Each side of a spraying helicopter has a folding arm that holds one nozzle out from the body. The hose runs outside it, so the arm is structure only.

Measured outward from the folding hinge:
- The hinge block has a level socket, 16.1 in bore, from 22 to 56 mm.
- The nozzle's elbow has a socket 16.2 in bore and about 30 deep. Its bottom is at 352 mm out and 28 mm up, and its axis rises outward by 6.1°.
- Both joints are glued.
- Nozzle, elbow and drop tube weigh about 0.1 kg. People fold the arm by its end: allow 50 N there.
- Crop chemicals and rain wet it.

The right and left arms should be one piece. 500 a year.

The worst load is a hand, not flight: 50 N at the end, 296 mm from the socket's mouth, makes 14.8 N m. The sockets call for 16 mm tube. A 1.5 mm wall gives 14,800 / 227 = 65 MPa, well under the yield of 6061-T4, so a heavier wall would only add mass.

One bend of 6.1° joins the level socket to the rising one. It sits 90 mm from the hinge, so a straight length fills the socket and runs on some 30 mm before the bend begins; the glue joint stays round and full.

The bend's radius is 80, five times the tube's diameter, and the tube keeps its section without a filler. In T4 temper it bends without cracking. The bend lies in one upright plane, so the same piece serves either side. The ends stay plain for gluing.

The model, in FreeCAD:

```python
"""Spray arm."""

import math
import FreeCAD as App
import Part
from FreeCAD import Vector

ARM_D = 16
ARM = [(22, 0, 0), (90, 0, 0), (352, 0, 28)]
ARM_R = 80


def path(points, r):
    """Straights through the points, with an arc at each corner."""
    edges = []
    start = points[0]
    for before, p, after in zip(points, points[1:], points[2:]):
        a, b = (before - p).normalize(), (after - p).normalize()
        half = a.getAngle(b) / 2
        arc_start = p + a * (r / math.tan(half))
        arc_mid = p + (a + b).normalize() * (r / math.sin(half) - r)
        arc_end = p + b * (r / math.tan(half))
        edges.append(Part.makeLine(start, arc_start))
        edges.append(Part.Arc(arc_start, arc_mid, arc_end).toShape())
        start = arc_end
    edges.append(Part.makeLine(start, points[-1]))
    return Part.Wire(edges)


def bent(points, radius, d, wall=0.0):
    """Tube or rod along straights and bends."""
    points = [Vector(*p) for p in points]
    line = path(points, radius)

    def rod(r):
        end = Part.Wire([Part.makeCircle(r, points[0], points[1] - points[0])])
        return line.makePipeShell([end], True, False)

    return rod(d / 2).cut(rod(d / 2 - wall)) if wall else rod(d / 2)


arm = bent(ARM, ARM_R, ARM_D, 1.5)

result = arm
Part.show(result)
```
